Ten times a year we need a link between a foam cutter's horizontal slider and the holder on which the foam stands. The slider has a flat vertical front with two 3.4 mm holes 28 mm apart in its 1.2 mm wall, reached by M3x5 screws from its inside; the holder's flat underside lies 23.5 mm below those holes, and its two M3 screws, also 28 mm apart, are 37.6 mm in front of the slider's face. Each of these screws ends in a 10 mm skid that bears on the base and takes the weight, so the link only pushes the holder along, with up to 4.5 N, and keeps it square. It enters the holder through a gap 41 mm wide and must end short of the holder's front flange, 9 mm in front of the holder's screws, and higher than 15 mm above the holder's underside it may stand out no more than 6 mm from the slider, because a leg of the wire bow passes there.

A plain angle joins the vertical face to the horizontal one. It is laser-cut from 1.5 mm galvanised steel and bent once, with a 1.5 mm inside radius, and it needs no paint.

The width is 40 mm, to pass the 41 mm gap, and it leaves 6 mm of steel outside the hole centres. The upright is 30 mm high and the foot 44.6 mm long, which ends it 2 mm short of the holder's front flange.

The slider's screws come from inside and need threads in the upright. Sheet of 1.5 mm is too thin to tap well, so the upright has 4.2 mm holes for self-clinching M3 nuts. They stand 1.5 mm out and the screws' ends 0.8 mm more, which with the sheet makes 3.8 mm of the 6 mm allowed.

The foot has plain 3.4 mm holes. Holder, foot and skids are clamped together there, so a downward push goes through the steel into the skids and doesn't bend it. The free corners are rounded to 3 mm.

CAD program (build123d, mm):

```python
"""Holder bracket."""

from build123d import *

CLINCH_HOLE = 4.2
CLEAR = {2: 2.2, 2.5: 2.7, 3: 3.4}
TRUNK_H = 12.4
HANGER_PITCH = 28
RAIL_Z = 41.5
SHEET_T, BEND_R, BRACKET_R = 1.5, 1.5, 3
HANGER_W, HANGER_OVER, HANGER_FRONT = 40, 5, -57
HOLDER_WALL = 3
HOLDER_Y = -50
HOLDER_TOP = 21
HOLDER_UNDER = HOLDER_TOP - HOLDER_WALL
HOLDER_SCREW_X = HANGER_PITCH / 2


def angle_section(up, out):
    """A bent strip: its outer corner at the origin, one leg up, the other along +x."""
    with BuildSketch() as section:
        Polygon((0, 0), (out, 0), (out, SHEET_T), (SHEET_T, SHEET_T), (SHEET_T, up), (0, up), align=None)
        fillet(section.vertices().sort_by_distance((SHEET_T, SHEET_T, 0))[0], BEND_R)
        fillet(section.vertices().sort_by_distance((0, 0, 0))[0], BEND_R + SHEET_T)
    return section.sketch


def angle_bracket(width, up, out, upright_holes, foot_holes):
    """The upright's outer face lies on y = 0 and the foot's on z = 0; holes are (x, distance from the corner, diameter)."""
    with BuildPart() as bracket:
        extrude(Plane.YZ * angle_section(up, out), width / 2, both=True)
        fillet(bracket.edges().filter_by(Axis.Y).group_by(Axis.Z)[-1], BRACKET_R)
        fillet(bracket.edges().filter_by(Axis.Z).group_by(Axis.Y)[-1], BRACKET_R)
        for x, z, d in upright_holes:
            with Locations(Location((x, 0, z), (90, 0, 0))):
                Hole(d / 2, SHEET_T)
        for x, y, d in foot_holes:
            with Locations((x, y, SHEET_T)):
                Hole(d / 2, SHEET_T)
    return bracket.part


HANGER_Z = HOLDER_UNDER - SHEET_T
HANGER = (HANGER_W, RAIL_Z + HANGER_OVER - HANGER_Z, -TRUNK_H - HANGER_FRONT,
          [(x, RAIL_Z - HANGER_Z, CLINCH_HOLE) for x in (-HOLDER_SCREW_X, HOLDER_SCREW_X)],
          [(x, -TRUNK_H - HOLDER_Y, CLEAR[3]) for x in (-HOLDER_SCREW_X, HOLDER_SCREW_X)])

result = angle_bracket(*HANGER)
```
